Fingers alone tighten this screw, with about 0.6 N m, to clamp a cutter in a hand plane. It runs in an M5 x 0.8 thread that spans 2.5 to 11.5 mm above the cutter's face, square to it, and its tip must press on the hardened steel with at least 500 N without scoring it; a second, identical screw stands parallel, 16 mm away between centres, and both must turn freely. Each plane takes two, which makes 4,000 a year.

Brass C360 is softer than the hardened cutter, so the tip doesn't score it, and it turns and knurls quickly from bar. With a dry thread, 0.6 N m gives about 0.6 / (0.2 x 0.005) = 600 N.

The head should be as wide as its neighbour allows. At 15 mm, two heads 16 mm apart clear each other by 1 mm, and fingers need 0.6 / 0.0075 = 80 N in all at the rim. Two knurled rims with a waist between them give grip. The waist makes the screw about 0.9 g lighter but saves no bar, since it is turned away as chips.

The head starts 22 mm above the cutter, 10.5 mm clear of the threaded boss, so fingers can get round it. The thread is 18 mm long, with a relief of 3.8 mm diameter behind it; there the torque causes about 56 MPa of shear, which brass carries. The tip is chamfered to start easily.

The model, in FreeCAD:

```python
"""Thumbscrew."""

import math

import FreeCAD as App
import Part
from FreeCAD import Vector

BREAK, RELIEF = 0.3, 2  # broken edges; the groove behind a thread
THUMB_M, THUMB_L, THUMB_D, THUMB_THREAD, THUMB_RIM, THUMB_WAIST, THUMB_DOME = 5, 28.4, 15, 18, 2, 2, 0.4
THUMB_ROOT_D, THUMB_COLLAR_D, THUMB_WAIST_D, KNURL_TEETH, KNURL_DEPTH = 3.8, 7, 12.5, 60, 0.2


def dome(radius, height):
    """The radius of a dome of that height."""
    return (radius ** 2 + height ** 2) / (2 * height)


def thumbscrew_profile():
    """From the tip: thread, relief, collar, two rims with a waist between, and a low dome."""
    r, rim, root, neck = THUMB_M / 2, THUMB_D / 2, THUMB_ROOT_D / 2, THUMB_THREAD + RELIEF
    z3 = THUMB_L - THUMB_DOME
    z2 = z3 - THUMB_RIM
    z1 = z2 - THUMB_WAIST
    z0 = z1 - THUMB_RIM
    dome_r = dome(rim - BREAK, THUMB_DOME)
    half = math.asin((rim - BREAK) / dome_r) / 2
    points = [Vector(x, 0, z) for x, z in [
        (0, THUMB_L),
        (0, 0), (root, 0), (r, r - root), (r, THUMB_THREAD), (root, THUMB_THREAD), (root, neck),
        (THUMB_COLLAR_D / 2, neck), (THUMB_COLLAR_D / 2, z0),
        (rim - BREAK, z0), (rim, z0 + BREAK), (rim, z1), (THUMB_WAIST_D / 2, z1),
        (THUMB_WAIST_D / 2, z2), (rim, z2), (rim, z3 - BREAK), (rim - BREAK, z3),
    ]]
    arc = Part.Arc(
        points[-1],
        Vector(dome_r * math.sin(half), 0, THUMB_L - dome_r * (1 - math.cos(half))),
        points[0],
    )
    return Part.Face(Part.Wire(Part.makePolygon(points).Edges + [arc.toShape()]))


screw = thumbscrew_profile().revolve(Vector(0, 0, 0), Vector(0, 0, 1), 360)

# Straight knurl on both rims
groove = Part.Face(Part.makePolygon([
    Vector(THUMB_D / 2 + KNURL_DEPTH, 0, 0),
    Vector(THUMB_D / 2, KNURL_DEPTH, 0),
    Vector(THUMB_D / 2 - KNURL_DEPTH, 0, 0),
    Vector(THUMB_D / 2, -KNURL_DEPTH, 0),
    Vector(THUMB_D / 2 + KNURL_DEPTH, 0, 0),
])).extrude(Vector(0, 0, THUMB_L))
knurl = [
    groove.rotated(Vector(0, 0, 0), Vector(0, 0, 1), i * 360 / KNURL_TEETH)
    for i in range(KNURL_TEETH)
]

result = screw.cut(knurl)
Part.show(result)
```
